A surgeon closes a pair of instrument jaws by squeezing this lever on a pistol handle. The datum is its pivot, a 3 mm pin.

- Two wires end in a barrel nipple, 3 mm across and 7.6 long. Each is a 0.6 mm strand, stiffened near the nipple by a needle tube so that it can be pushed. They run forward along a line 14 mm below the pivot.
- The squeeze must pull the wires about 5.7 mm and load them with 170 N together, for no more than 30 N from the fingers.
- It must also push the wires forward a little, to open the jaws.
- A second 3 mm pin, 25 mm below the pivot, is there to limit the swing.
- The handle's slot is 8.8 mm wide. It ends 4.6 mm above the pivot, where it runs from 6 mm behind it to 7 mm ahead. At 40 mm below, it spans 27 mm behind to 25 ahead.
- Gloved fingers, often wet; the lever must work in both directions.
- 50 a year.

The lever ratio comes first. With the wires 14 mm below the pivot, 170 N needs about 28 N at a finger 86 mm down. A swing of 24° pulls 14 × sin 24° = 5.7 mm, and a further 4.8° the other way opens the jaws fully.

Fingers must push as well as pull, so the lower end is a closed loop, 21 × 40 mm inside. Its edges are rounded by 1.5 mm for gloves. Sintered PA12 makes this shape without a mould, and the lever is 8 mm thick to run in the 8.8 mm slot.

A curved slot at 25 mm radius rides on the second pin, and its ends stop the swing both ways. The nipple sits in a 3.2 mm cross hole. From there a 1.8 mm slit opens forward and widens, so the wires keep their line as the lever turns. With 3.1 mm of closed wall on each side of the slit, a nipple that is already on its wires couldn't get into its hole. So a slot 2 mm high cuts one wall through from the hole to the front edge, and the wires follow the nipple in sideways before the lever goes into the handle. Two needle tubes of 0.9 mm pass it even one above the other, and the 3 mm nipple still can't pull out forward. The slot falls 12° toward the front; in use the wires never fall more than 4.8° from the lever's own level, so they can't slip back into it. The rounded top is 10 mm wide and 4 mm above the pivot, which fits the handle's slot.

CAD program (build123d, mm):

```python
"""Trigger."""

import math
from build123d import *

JAW_OPEN = 25  # each jaw
TRIGGER_AT = (-274, 14)
TRIGGER_STOP = 25
TRIGGER_T = 8
TRIGGER_CLOSED = 24
JAW_MOST = 30
NIPPLE = (3, 7.6)
CUT = Mode.SUBTRACT
X = Vector(1, 0, 0)
Y = Vector(0, 1, 0)


def sin(a):
    return math.sin(math.radians(a))


def cos(a):
    return math.cos(math.radians(a))


def tan(a):
    return math.tan(math.radians(a))


def polar(r, a):
    return r * cos(a), r * sin(a)


def seat(point, normal, x_dir=None):
    """Where a screw's head bears or a hole begins; its z points out of the work."""
    normal = Vector(normal).normalized()
    x_dir = x_dir or (X if abs(normal.X) < 0.9 else Y)
    return Plane(Vector(point), x_dir=(x_dir - normal * x_dir.dot(normal)), z_dir=normal).location


def on_side(points, y, way):
    return [seat((x, y, z), Y * way) for x, z in points]


def side_plane(y):
    """Sketches in x and z; extrudes toward -y."""
    return Plane.XZ.offset(-y)


def outline(points):
    """A face through the corners (x, y) or (x, y, radius)."""
    corners, ends = [Vector(p[0], p[1]) for p in points], []
    for k, p in enumerate(points):
        here, radius = corners[k], p[2] if len(p) > 2 else 0
        back, ahead = (corners[k - 1] - here).normalized(), (corners[(k + 1) % len(points)] - here).normalized()
        half = back.get_angle(ahead) / 2
        if radius:
            reach = radius / tan(half)
            ends.append((here + back * reach, here + (back + ahead).normalized() * (radius / sin(half) - radius), here + ahead * reach))
        else:
            ends.append((here,))
    edges = []
    for this, following in zip(ends, ends[1:] + ends[:1]):
        if len(this) == 3:
            edges.append(Edge.make_three_point_arc(*this))
        if (this[-1] - following[0]).length > 1e-6:
            edges.append(Edge.make_line(this[-1], following[0]))
    face = Face(Wire(edges))
    return face if face.normal_at().Z > 0 else -face


def oblong(x0, x1, y0, y1, radius=0):
    return outline([(x0, y0, radius), (x1, y0, radius), (x1, y1, radius), (x0, y1, radius)])


def arc_slot(radius, start, end, width):
    mid, out, inner = (start + end) / 2, radius + width / 2, radius - width / 2
    tips = [Vector(*polar(radius, a)) + Vector(*polar(width / 2, a + turn)) for a, turn in ((start, -90), (end, 90))]
    face = Face(Wire([Edge.make_three_point_arc(polar(out, start), polar(out, mid), polar(out, end)),
                      Edge.make_three_point_arc(polar(out, end), tips[1], polar(inner, end)),
                      Edge.make_three_point_arc(polar(inner, end), polar(inner, mid), polar(inner, start)),
                      Edge.make_three_point_arc(polar(inner, start), tips[0], polar(out, start))]))
    return face if face.normal_at().Z > 0 else -face


def rounds(seats, d, depth, start=0):
    return [Solid.make_cylinder(d / 2, depth, Plane(s * Pos(0, 0, -start - depth))) for s in seats]


def drill(seats, d, depth, start=0):
    add(rounds(seats, d, depth, start), mode=CUT)


JAW_RATIO = JAW_OPEN / TRIGGER_CLOSED
TRIGGER_OPEN = (JAW_OPEN - JAW_MOST) / JAW_RATIO

shape = [(-4.5, 4, 4), (5.5, 4, 4), (17, -25, 20), (18, -44, 20), (33, -66, 24), (37, -113, 17), (3, -113, 16), (-2, -68, 24), (-8, -40, 20)]
nipple = -TRIGGER_AT[1]
with BuildPart() as part:
    extrude(side_plane(TRIGGER_T / 2) * outline(shape), TRIGGER_T)
    extrude(side_plane(TRIGGER_T / 2) * Pos(17, -86) * Rot(0, 0, 5) * oblong(-10.5, 10.5, -20, 20, 10.4), TRIGGER_T, mode=CUT)
    fillet([e for e in part.edges() if abs(e.center().Y) > TRIGGER_T / 2 - 0.1], 1.5)
    drill(on_side([(0, 0)], 5, 1), 3.3, 10)
    drill(on_side([(0, nipple)], 5, 1), NIPPLE[0] + 0.2, 10)  # takes the wires' nipple
    extrude(side_plane(0.9) * outline([(0, nipple + 1), (0, nipple - 1), (18, nipple - 3), (18, nipple + 10)]), 1.8, mode=CUT)
    extrude(side_plane(0.9) * Pos(0, nipple) * Rot(0, 0, -12) * oblong(0, 18, -1, 1), 5, mode=CUT)  # lets the wires in sideways, below their lines in use
    extrude(side_plane(5) * arc_slot(TRIGGER_STOP, 270 + TRIGGER_OPEN + 0.3, 270 + TRIGGER_CLOSED - 0.3, 3.3), 10, mode=CUT)

result = part.part
```
